The feet of 20 tape feeders, 50 N each, slide forward onto this plate and rest on it, so it sets their height: 2.5 mm above the trolley table's face, flat within 0.1 mm. It lies in a 3 mm deep recess of 536.8 x 186.8 mm with 5.4 mm corners, which starts 57.6 mm behind the feeders' nose stop, the datum; 21 rails at 21 mm pitch, 11.8 mm wide, reach 83 mm back, 21 fixed 3 mm pins at the same pitch stand 220 mm back, and M4 threads lie 137 mm back, at 247 and 107 mm left and 65 and 205 mm right of the middle. It must come out without removing rails or pins, is wiped with alcohol, and 150 are needed a year.

Sliding feet would wear aluminium, so the seat is a separate plate of C45 steel. It is laser-cut, stress-relieved and ground on both faces. Relieving comes before grinding, because a thin plate would otherwise bend as its skin is removed.

The recess supports it from below, so thickness is a matter of height: 3 + 2.5 = 5.5 mm. The rear edge has a 20 degree ramp, 3 mm high. It starts 0.5 mm below the table's face, so a foot coming from behind meets a slope and no step.

To let it lift straight out, the front is cut back to 1 mm behind the rails, leaving a tongue at each side. The pins pass through 3.4 mm holes. The outline leaves 0.4 mm all round in the recess. Four countersunk M4 screws hold it, with their heads below the surface where feet pass. Three small notches are cut in the rear edge.

The part in build123d (millimetres):

```python
"""Seat plate. Its ramp starts below the table's face; cut back round the rails, it lifts straight off.

The feeders' nose stop is at y = 290, and +y points forward to it; x = 0 is the middle, z = 0 the floor of the recess.
"""

from math import radians, tan
from build123d import *

Z = Vector(0, 0, 1)
UP = (Align.CENTER, Align.CENTER, Align.MIN)
CLEAR = {3: 3.4, 4: 4.5, 5: 5.5, 6: 6.6, 8: 9}
SINK = {3: 6.8, 4: 9.6, 5: 11.8, 8: 18.6}
PITCH, SLOTS = 21, 20
GUIDE_X = [(i - SLOTS / 2) * PITCH for i in range(SLOTS + 1)]
TABLE_Y = (-33, 290)
SEAT_W, SEAT_T, SEAT_Y, SEAT_R, RAMP_H, RAMP_SLOPE = 536, 5.5, (46, 232), 5, 3, 20
SEAT_SCREWS = [(x, 153) for x in (-247, -107, 65, 205)]
SEAT_NOTCH_X = (-147, -5, 137)
PIN_D = 3
PIN_Y = 70
RAIL_W = 11.8
RAIL_L = 83


def at(place, way=Z):
    """A place whose z axis points along way."""
    return Plane(place, z_dir=way).location


def drill(places, way, d, depth):
    with Locations(*[at(p, way) for p in places]):
        Cylinder(d / 2, depth, align=UP, mode=Mode.SUBTRACT)


def countersink(places, way, m, depth):
    drill(places, way, CLEAR[m], depth)
    with Locations(*[at(p, way) for p in places]):
        Cone(SINK[m] / 2, 0, SINK[m] / 2, align=UP, mode=Mode.SUBTRACT)


def span(u, v, mode=Mode.ADD):
    """A rectangle between two pairs of limits."""
    with Locations((sum(u) / 2, sum(v) / 2)):
        Rectangle(abs(u[1] - u[0]), abs(v[1] - v[0]), mode=mode)


def about(width):
    return -width / 2, width / 2


def seat_outline(play=0):
    with BuildSketch(mode=Mode.PRIVATE) as s:
        with Locations((0, sum(SEAT_Y) / 2)):
            RectangleRounded(SEAT_W + 2 * play, SEAT_Y[1] - SEAT_Y[0] + 2 * play, SEAT_R + play)
    return s.face()


y = SEAT_Y[0]
with BuildPart() as p:
    with BuildSketch():
        add(seat_outline())
        span(about(SLOTS * PITCH + RAIL_W + 2), (TABLE_Y[1] - RAIL_L - 1, SEAT_Y[1]), Mode.SUBTRACT)
        with Locations(*[(x, y) for x in SEAT_NOTCH_X]):
            Rectangle(6, 18, mode=Mode.SUBTRACT)
    extrude(amount=SEAT_T)
    with BuildSketch(Plane.YZ):
        Polygon((y, SEAT_T - RAMP_H), (y + RAMP_H / tan(radians(RAMP_SLOPE)), SEAT_T), (y, SEAT_T), align=None)
    extrude(amount=SEAT_W, both=True, mode=Mode.SUBTRACT)
    drill([(x, PIN_Y) for x in GUIDE_X], Z, CLEAR[PIN_D], SEAT_T)
    countersink([(*place, SEAT_T) for place in SEAT_SCREWS], -Z, 4, SEAT_T)

result = p.part
```
